This is the underside of a robot's vacuum gripper for cartons of up to 23 kg. It holds the suction cups and houses their pump. Positions are from the middle.

- Sixteen cups with G1/8 male threads 7.5 mm long, four by four, at 74 × 44 mm pitch. Each pulls up to 42 N.
- Every cup must be joined to the pump's 6 mm intake at (−20, 0). The vacuum is 0.6 bar, and leaks cost grip.
- The pump is 26 mm high and stands on a 3 mm cover plate. Both are held at (−96, ±22) and (4, ±22), the cover also at (74, ±44), by M4 screws.
- Above, a flat lid, 262 × 176 mm with 14 mm corner radii, is held by M5 screws at (±74, ±77).
- Total height up to 55 mm, and as light as possible, since it counts as payload.
- 500 a year.

Milled from solid, most of a 6 kg block would become chips. I cast a tub in A356 in a permanent mould, which gives denser metal than sand and so fewer leaks. It weighs about 1.5 kg.

The sides lean in by 6 mm over the 48 mm height, so the casting releases easily. Walls are 5 mm, the floor 10. Instead of tubes to sixteen cups, channels are milled into the floor, 10 wide and 3 mm deep: one along the middle and four across it, one over each row of cups. The cups' threads open into them from below through 7 mm of metal.

The floor is cast 1 mm high, and a seat for the cover is milled into it, because a cast face wouldn't seal. The cover's M4 holes are blind, so no screw opens a leak to the outside. Four bosses along the long walls take the lid's screws.

The part in CadQuery (millimetres):

```python
"""Gripper body."""

import math
import cadquery as cq

PITCH = {4: 0.7, 5: 0.8}

GRIPPER_LONG, GRIPPER_WIDE, GRIPPER_HIGH = 262, 176, 48
GRIPPER_CORNER = 14
GRIPPER_TAPER = 6
GRIPPER_WALL = 5
GRIPPER_SCREWS = (148, 154)
GRIPPER_BOSS = 13
GRIPPER_FLOOR = 10 - GRIPPER_HIGH
GRIPPER_DRAFT = math.degrees(math.atan2(GRIPPER_TAPER, GRIPPER_HIGH))

# 4.7 of land or more round every channel
CHANNEL_WIDE, CHANNEL_DEEP = 10, 3
CHANNEL_SEAT = (242, 156)
CHANNEL_SUNK = 1
CHANNEL_CORNER = 6.5
CHANNEL_NOTCH = 11
CHANNEL_SCREWS = (74, 88)

CUP_COLUMNS, CUP_ROWS = 4, 4
CUP_PITCH_X, CUP_PITCH_Y = 74, 44
CUP_THREAD = 9.73  # G1/8

PUMP_X = -46
PUMP_SCREWS = (100, 44)


def tapped(part, places, z, d, depth):
    """A blind thread is drilled three pitches deeper."""
    return (
        part.copyWorkplane(cq.Workplane("XY", origin=(0, 0, z)))
        .pushPoints(places)
        .cboreHole(d - PITCH[d], d, depth, depth + 3 * PITCH[d])
    )


def grid(x, y):
    return [(i * x / 2, k * y / 2) for i in (-1, 1) for k in (-1, 1)]


def gripper_tub(inset, low):
    """z = 0 on the rim."""
    rim = (
        cq.Sketch()
        .rect(GRIPPER_LONG - 2 * inset, GRIPPER_WIDE - 2 * inset)
        .vertices()
        .fillet(GRIPPER_CORNER - inset)
    )
    down = cq.Plane(origin=(0, 0, 0), xDir=(1, 0, 0), normal=(0, 0, -1))
    return cq.Workplane(down).placeSketch(rim).extrude(-low, taper=GRIPPER_DRAFT)


def gripper_bosses():
    return grid(GRIPPER_SCREWS[0], GRIPPER_SCREWS[1] + 4)


def gripper_room():
    """As cast: the floor stands higher than the seat that is milled into it."""
    floor = GRIPPER_FLOOR + CHANNEL_SUNK
    boss = cq.Solid.makeCone(GRIPPER_BOSS / 2 + 3.5, GRIPPER_BOSS / 2 + 2, 44)
    bosses = (
        cq.Workplane("XY", origin=(0, 0, floor))
        .pushPoints(gripper_bosses())
        .eachpoint(lambda loc: boss.moved(loc), True)
    )
    return gripper_tub(GRIPPER_WALL, floor).cut(bosses)


def cover_seat():
    """The channel cover's seat, notched for the lid's bosses."""
    floor = cq.Workplane("XY", origin=(0, 0, GRIPPER_FLOOR))
    notches = floor.pushPoints(gripper_bosses()).circle(CHANNEL_NOTCH).extrude(CHANNEL_SUNK)
    return (
        cq.Workplane("XY", origin=(0, 0, GRIPPER_FLOOR))
        .rect(*CHANNEL_SEAT)
        .extrude(CHANNEL_SUNK)
        .cut(notches)
        .edges("|Z")
        .fillet(CHANNEL_CORNER)
    )


def channel_cover_screws():
    pump_screws = [(PUMP_X + x, y) for x, y in grid(*PUMP_SCREWS)]
    return pump_screws + [(CHANNEL_SCREWS[0], side * CHANNEL_SCREWS[1] / 2) for side in (-1, 1)]


body = gripper_tub(0, -GRIPPER_HIGH).cut(gripper_room()).cut(cover_seat())

# vacuum channels from the pump to every cup
columns = (
    cq.Workplane("XY", origin=(0, 0, GRIPPER_FLOOR))
    .rarray(CUP_PITCH_X, 1, CUP_COLUMNS, 1)
    .slot2D((CUP_ROWS - 1) * CUP_PITCH_Y + CHANNEL_WIDE, CHANNEL_WIDE, 90)
    .extrude(-CHANNEL_DEEP)
)
spine = (
    cq.Workplane("XY", origin=(0, 0, GRIPPER_FLOOR))
    .rect((CUP_COLUMNS - 1) * CUP_PITCH_X, CHANNEL_WIDE)
    .extrude(-CHANNEL_DEEP)
)
body = body.cut(columns).cut(spine)

underside = cq.Plane(origin=(0, 0, -GRIPPER_HIGH), xDir=(1, 0, 0), normal=(0, 0, -1))
body = (
    body.copyWorkplane(cq.Workplane(underside))
    .rarray(CUP_PITCH_X, CUP_PITCH_Y, CUP_COLUMNS, CUP_ROWS)
    .hole(CUP_THREAD, GRIPPER_FLOOR + GRIPPER_HIGH - CHANNEL_DEEP + 0.5)
)
body = tapped(body, grid(*GRIPPER_SCREWS), 0, 5, 14)
body = tapped(body, channel_cover_screws(), GRIPPER_FLOOR, 4, 6.2)

result = body
```
